Eight M12 bolts hold the robot's dry hull on its track frame. They come from below, and the hull must stay tight under 3 m of water. Design what they screw into, 240 a year.

The hull's floor is 4 mm stainless 304 with a 20.3 mm hole at each bolt. It must lie flat on the frame's bar, which is 12 thick. Bolt M12 × 30, with a 5 mm washer under the bar. Each bolt is tightened to about 25 kN. In the worst lift the joint adds 1.6 kN of pull and 3 kN of slip per bolt.

Over one of the places the control box stands 20 above the floor's inner face. At the two foremost places the front wall's inner face stands 16 from the bolt's axis.

A through bolt would need a seal at each of eight places, so the thread is blind. I turn the boss from 304 bar and weld it to the floor all round from inside. The two foremost stand 2 from the front wall, so they are welded before the wall goes in, with a bead less than 2 wide on that side.

A spigot of 20 × 3.5 centres it in the hole. It ends 0.5 short of the floor's underside, so the floor still lies flat on the bar. The body is 28 across and 19 high, which passes under the control box with 1 to spare.

Of the bolt's 30 mm, washer and bar take 17 and the recess 0.5, so 12.5 engage. At 25 kN the mean shear on the thread is 25,000 / (π × 12 × 12.5) = 53 MPa. The thread is 15.5 deep, so the bolt can't bottom. The hole ends flat at 19, which leaves a closed roof of 3.5. A pointed drill at full width there would reach 3.1 deeper and leave 0.4, so its tip stops at 19 and a flat-bottomed one squares the end.

CAD program (FreeCAD, mm):

```python
"""Hull boss. Its spigot stands in the floor, and it is welded tight all round from inside; a body bolt enters it from below."""

import FreeCAD as App
import Part
from FreeCAD import Vector

HULL_BOSS, HULL_SPIGOT, HULL_THREAD = (28, 19), (20, 3.5), (12, 15.5, 19)  # blind, so that no bolt passes through the hull
PITCH = {12: 1.75}
EDGE = 0.5


def disc(d, z0, z1):
    return Part.makeCylinder(d / 2, z1 - z0, Vector(0, 0, z0))


def chamfered(body, z):
    """The round body with its end edge at height z chamfered."""
    return body.makeChamfer(EDGE, [e for e in body.Edges if abs(e.CenterOfMass.z - z) < 1e-4])


def core_size(d):
    core = d - PITCH[d]
    return round(core * 4) / 4 if core > 13 else round(core * 20) / 20


bottom = -HULL_SPIGOT[1]
spigot = chamfered(disc(HULL_SPIGOT[0], bottom, 0), bottom)
boss = chamfered(disc(HULL_BOSS[0], 0, HULL_BOSS[1]), HULL_BOSS[1])
boss = boss.fuse(spigot).removeSplitter()

boss = boss.cut(disc(HULL_THREAD[0], bottom, bottom + HULL_THREAD[1]))
boss = boss.cut(disc(core_size(HULL_THREAD[0]), bottom, bottom + HULL_THREAD[2]))

result = boss.removeSplitter()
Part.show(result)
```
